A robot's two shoulders and its neck share one bearing housing. Datum: the joint's axis and the mounting plate's outer face.
- Shaft: 20 mm, in two 6804 bearings (20 x 32 x 7). Its shoulder meets the outer bearing 62 mm outside the face; its gear meets the inner one 4 mm inside.
- Plate: hole of 37.2 mm. The shoulder's plate is 4 mm thick, with four M4 threads on a 53 mm circle, and its screws come from outside. The neck's is 3 mm thick, with four 4.5 mm holes on the same circle, and its screws come from inside.
- A bush with a 29 mm flange sits on the shoulder plate's outer face, 47.5 mm from the axis.
- At the shoulder the housing leaves the chest through a 45 mm hole, and shows in the gap.
- Load: 53 N across the axis, 101 mm outside the face, and 440 N from the gear's teeth, 13 mm inside it.
- 600 a year.

One part serves three joints if it can be screwed on from either side. Its flange therefore has eight holes on the 53 mm circle: four tapped M4 for the neck and, between them, four plain ones of 4.5 mm for the shoulders.

It is turned from 6061-T6. The bearing seats, 31.98 mm, lie at the two ends, so the bearings' middles are 59 mm apart. The gear's force loads the inner one most, with 440 × 71.5 / 59 = 533 N, which is little for a 6804. Between the seats the bore steps in to 29 mm and gives each outer ring a shoulder.

A 37 mm pilot centres the housing in the plate and also holds the inner bearing, which saves length. The flange is 64 mm across: the bush beside it begins 33 mm from the axis, so 1 mm is left. The body is 42 mm and passes the chest with 1.5 mm all round. Black anodising suits the visible part.

The model, in build123d:

```python
"""Joint hub. At the neck it is screwed on by its tapped holes, at a shoulder through its plain ones."""

import math
from build123d import *

CLEAR = {3: 3.4, 4: 4.5, 5: 5.5, 6: 6.6}  # clearance holes by thread
LEAD = 0.5  # lead-in chamfers
PLATE_T = 4
HUB_D, HUB_LONG, HUB_FLANGE_D, HUB_FLANGE_T, HUB_PCD, HUB_PILOT = 42, 62, 64, 6, 53, 37
JOINT_BEARING = (20, 32, 7, 23.8)
TIGHT = 0.02


def sin(degrees):
    return math.sin(math.radians(degrees))


def cos(degrees):
    return math.cos(math.radians(degrees))


def tan(degrees):
    return math.tan(math.radians(degrees))


def polar(r, angle):
    return r * cos(angle), r * sin(angle)


def circle_of(r, count, first=45):
    return [polar(r, first + 360 * k / count) for k in range(count)]


def rounded(corners):
    """A face through corners (x, y) or (x, y, radius)."""
    spots, runs = [Vector(c[:2]) for c in corners], []
    for k, (corner, here) in enumerate(zip(corners, spots)):
        if len(corner) < 3 or not corner[2]:
            runs.append((here,))
            continue
        before, after = (spots[k - 1] - here).normalized(), (spots[(k + 1) % len(spots)] - here).normalized()
        half = before.get_angle(after) / 2
        reach = corner[2] / tan(half)
        runs.append((here + before * reach, here + (before + after).normalized() * (corner[2] / sin(half) - corner[2]), here + after * reach))
    edges = []
    for run, following in zip(runs, runs[1:] + runs[:1]):
        if len(run) > 1:
            edges.append(Edge.make_three_point_arc(*run))
        if (following[0] - run[-1]).length > 1e-6:
            edges.append(Edge.make_line(run[-1], following[0]))
    return upward(edges)


def upward(edges):
    face = Face(Wire(edges))
    return face if face.normal_at().Z > 0 else -face


def turned(profile):
    """The half section of a turned piece, from corners (diameter, z) or (diameter, z, chamfer)."""
    spots, out = [Vector(c[0] / 2, c[1]) for c in profile], []
    for k, (corner, here) in enumerate(zip(profile, spots)):
        ways = (spots[k - 1] - here, spots[(k + 1) % len(spots)] - here)
        out += [tuple(here + way.normalized() * corner[2])[:2] for way in ways] if len(corner) > 2 else [tuple(here)[:2]]
    return Plane.XZ * rounded(out)


def drill(places, d, depth, point=False):
    """Holes in the part being built, down from each place."""
    tip = d / 2 / tan(59) * point
    bit = Solid.revolve(turned([(0, 0), (d, 0), (d, -depth), (0, -depth - tip)]), 360, Axis.Z)
    add([place * bit for place in places], mode=Mode.SUBTRACT)


def on_top(points, z):
    return [Pos(x, y, z) for x, y in points]


def on_axis(profile):
    """Adds a turned body about z to the part being built."""
    revolve(turned(profile), Axis.Z)


HUB_SPOTS = circle_of(HUB_PCD / 2, 4)
HUB_THROUGH = circle_of(HUB_PCD / 2, 4, 0)

seat, wide = JOINT_BEARING[1] - TIGHT, JOINT_BEARING[2]
with BuildPart() as hub:
    on_axis([(seat, -HUB_LONG, LEAD), (HUB_D, -HUB_LONG, LEAD), (HUB_D, -HUB_FLANGE_T), (HUB_FLANGE_D, -HUB_FLANGE_T, LEAD), (HUB_FLANGE_D, 0, LEAD), (HUB_PILOT, 0), (HUB_PILOT, PLATE_T, LEAD),
             (seat, PLATE_T, LEAD), (seat, PLATE_T - wide), (seat - 3, PLATE_T - wide), (seat - 3, wide - HUB_LONG), (seat, wide - HUB_LONG)])
    drill(on_top(HUB_SPOTS, 0), 4, HUB_FLANGE_T)
    drill(on_top(HUB_THROUGH, 0), CLEAR[4], HUB_FLANGE_T)

result = hub.part
```
